A robotic mower has to climb a wet 25 % bank on two of these tyres. The rim is glass-filled polypropylene, 156 mm across and 36 mm wide. Measured from its inner face, it has a rib 160 mm across from 16.8 to 19.2 mm, and twelve keys, 5 mm wide and 1.4 mm high, from 4 to 26 mm. The axle runs 91 mm above the ground, and the wheel arch comes within 94 mm of the axle. Each tyre pushes with 9 N on the bank and 27 N at the motor's peak, and takes shocks of 160 N. It turns at 30 rpm in grass, soil and sun, and must not tear the lawn. Yearly quantity: 60,000.

Grip on wet grass has to come from reaching through it, so the tyre has spikes instead of a smooth tread. They stand 9.5 mm above the tread and end at a radius of 91 mm, 3 mm clear of the arch. Each narrows to about 2 mm at its tip, and being soft it bends before it cuts turf.

There are two rows of 24, staggered by half a pitch. A new spike meets the ground every 12 mm, which runs more smoothly than one row at 24 mm.

I use a styrene-based TPE, moulded directly onto the rim, because it bonds to polypropylene. The bond isn't the only hold: the tyre closes round the rim's rib and keys, so it can neither slide off nor creep round. The band is 3.5 mm thick, with a low ridge between the rows. Parting there lets both rows draw sideways out of the mould.

CAD program (CadQuery, mm):

```python
"""Tyre. Of SEBS, which bonds to the wheel's polypropylene."""

from math import radians, tan
import cadquery as cq

AXLE_Z = 91
WHEEL_W = 36
TREAD_R, RIM_R, SPIKES, SPIKE_ROOT, SPIKE_TIP, SPIKE_PHASE = 81.5, 78, 24, 5.6, 2, 9
RIM_RIB_R, RIM_RIB_Z = 80, (16.8, 19.2)  # locks the tyre both ways


def flipped(point):
    return (point[0], -point[1], *point[2:])


def block(size, height, draft):
    """A rib or pad of that size at its foot. It narrows from there with a positive draft."""
    lean = abs(height) * tan(radians(draft))
    return (
        cq.Workplane("XY")
        .rect(*size)
        .workplane(offset=height)
        .rect(size[0] - 2 * lean, size[1] - 2 * lean)
        .loft(ruled=True)
        .val()
    )


def wheel_rim():
    """The outside of the wheel's rim: the rib keeps the tyre from sliding off either way, the keys from turning."""
    low, high = RIM_RIB_Z
    rim = (
        cq.Workplane("XZ")
        .polyline([(0, 0), (RIM_R, 0), (RIM_R + 0.2, low), (RIM_RIB_R, low), (RIM_RIB_R - 0.05, high), (RIM_R + 0.2, high),
                   (RIM_R, WHEEL_W), (0, WHEEL_W)])
        .close()
        .revolve(360, (0, 0, 0), (0, 1, 0))
    )
    for end in (4, WHEEL_W - 10):
        key = block((3.2, 5), end - low, 0.6)
        rim = rim.union(
            cq.Workplane("XY", origin=(0, 0, low))
            .polarArray(RIM_R - 0.2, 0, 360, 12)
            .eachpoint(lambda loc: key.moved(loc), useLocalCoordinates=True)
        )
    return rim


half = WHEEL_W / 2
tyre = (
    cq.Workplane("XZ")
    .polyline([(RIM_R - 2, 0), (TREAD_R - 0.1, 0), (TREAD_R + 0.3, half - 1), (TREAD_R + 2.5, half - 0.8),
               (TREAD_R + 2.5, half + 0.8), (TREAD_R + 0.3, half + 1), (TREAD_R - 0.1, WHEEL_W),
               (RIM_R - 2, WHEEL_W)])
    .close()
    .revolve(360, (0, 0, 0), (0, 1, 0))
)
for end, phase in ((WHEEL_W, SPIKE_PHASE), (0, SPIKE_PHASE - 180 / SPIKES)):
    sections = []
    for z, less_by in ((half, 0), (end, 0.25)):
        side = [(TREAD_R - 1, SPIKE_ROOT / 2 + 1.2), (TREAD_R + 1.5, SPIKE_ROOT / 2 - 0.5), (AXLE_Z - less_by, SPIKE_TIP / 2 + 0.15)]
        side = [(r, y - less_by, z) for r, y in side]
        points = side + [flipped(p) for p in side[::-1]]
        sections.append(cq.Wire.makePolygon([cq.Vector(*p) for p in points], close=True))
    spike = cq.Solid.makeLoft(sections, True)
    tyre = tyre.union(
        cq.Workplane("XY")
        .polarArray(0, phase, 360, SPIKES)
        .eachpoint(lambda loc: spike.moved(loc), useLocalCoordinates=True)
    )
tyre = tyre.cut(wheel_rim())
tyre = tyre.cut(
    cq.Workplane("XY", origin=(0, 0, WHEEL_W))
    .polarArray(TREAD_R - 0.5, SPIKE_PHASE, 360, 6)
    .circle(1.1)
    .extrude(-0.8)
)

result = tyre
```
